We need 600 shafts a year for a drone's outrunner motor that turns at up to 2,700 rpm in water spray. Heights are from the underside of the lower bearing. Two bearings of 15 mm bore and 7 mm width start at 0 and 34 mm, with a loose spacer between their inner rings. The aluminium rotor bell has an 18 mm bore from 46 to 53 mm, and above it sits the propeller hub, with a 22 mm bore to be centred. The hub is screwed to the bell, so the shaft carries no drive torque, but it must pass 123 N of net lift from the bell down to the bearings. Water can stand on top of it, and a fixed cover lies 5.5 mm below the datum.

Lift pulls the bell upward, so the shaft has a flange on top of it and a circlip groove under the lower bearing. At the groove 123 N act on about 66 mm², only 2 MPa. That allows an 11 mm bore, which saves about 40 g. It is drilled from below and stops 2 mm under the top, so water can't run through to the bearings.

The flange is 21.95 mm across and also centres the hub. The bell's seat is 18.04 mm, a 0.04 mm press fit that keeps the bell true, and its lower shoulder rests on the upper inner ring. The journals are 15.005 mm, so the rings that turn are tight; between them the shaft is relieved to 14.8 mm, which leaves less to grind.

Stainless 420 can be hardened and resists the spray. The shaft is turned, then ground on its seats.

CAD program (FreeCAD, mm):

```python
"""Rotor shaft. The underside of the lower bearing, from which the brief measures, lies at z = 32."""

import FreeCAD as App
import Part
from FreeCAD import Vector

LEAD_IN = 0.5
BEARING_BORE = 15
BEARING_W = 7
BEARINGS_Z = (32, 66)
JOURNAL_D = BEARING_BORE + 0.005
JOURNAL_RELIEF = BEARING_BORE - 0.2
SEAT_TOP = BEARINGS_Z[1] + BEARING_W
BELL_TOP = 85
SHAFT_SEAT = 18
PILOT_D = 22
SHAFT_END, SHAFT_BORE, SHAFT_PRESS, CLIP_GROOVE = 28.5, 11, 0.04, (14.3, 1.1)  # DIN 471 15 x 1

RELIEF_Z = (BEARINGS_Z[0] + BEARING_W + 1, BEARINGS_Z[1] - 1)


def shaft_profile(stock=0):
    """The rotor shaft's half section, with that much left on its ground seats. It is bored from below and closed on top."""
    journal, press, groove = JOURNAL_D / 2 + stock, (SHAFT_SEAT + SHAFT_PRESS) / 2 + stock, BEARINGS_Z[0] - CLIP_GROOVE[1]
    relief = [(journal, RELIEF_Z[0]), (JOURNAL_RELIEF / 2, RELIEF_Z[0]), (JOURNAL_RELIEF / 2, RELIEF_Z[1]), (journal, RELIEF_Z[1])]
    shoulder = [(press, BELL_TOP - 0.4), (press + 0.4, BELL_TOP)]
    return [(SHAFT_BORE / 2, SHAFT_END), (journal - LEAD_IN, SHAFT_END), (journal, SHAFT_END + LEAD_IN), (journal, groove), (CLIP_GROOVE[0] / 2, groove), (CLIP_GROOVE[0] / 2, BEARINGS_Z[0]),
            (journal, BEARINGS_Z[0]), *relief, (journal, SEAT_TOP), (press - 0.3, SEAT_TOP), (press, SEAT_TOP + 1), *shoulder, (PILOT_D / 2 - 0.025, BELL_TOP),
            (PILOT_D / 2 - 0.025, BELL_TOP + 2.5), (PILOT_D / 2 - LEAD_IN, BELL_TOP + 3), (0, BELL_TOP + 3), (0, BELL_TOP + 1), (SHAFT_BORE / 2, BELL_TOP - 1)]


profile = [Vector(r, 0, z) for r, z in shaft_profile()]
piece = Part.Face(Part.makePolygon(profile + profile[:1])).revolve(Vector(0, 0, 0), Vector(0, 0, 1), 360)

result = piece
Part.show(result)
```
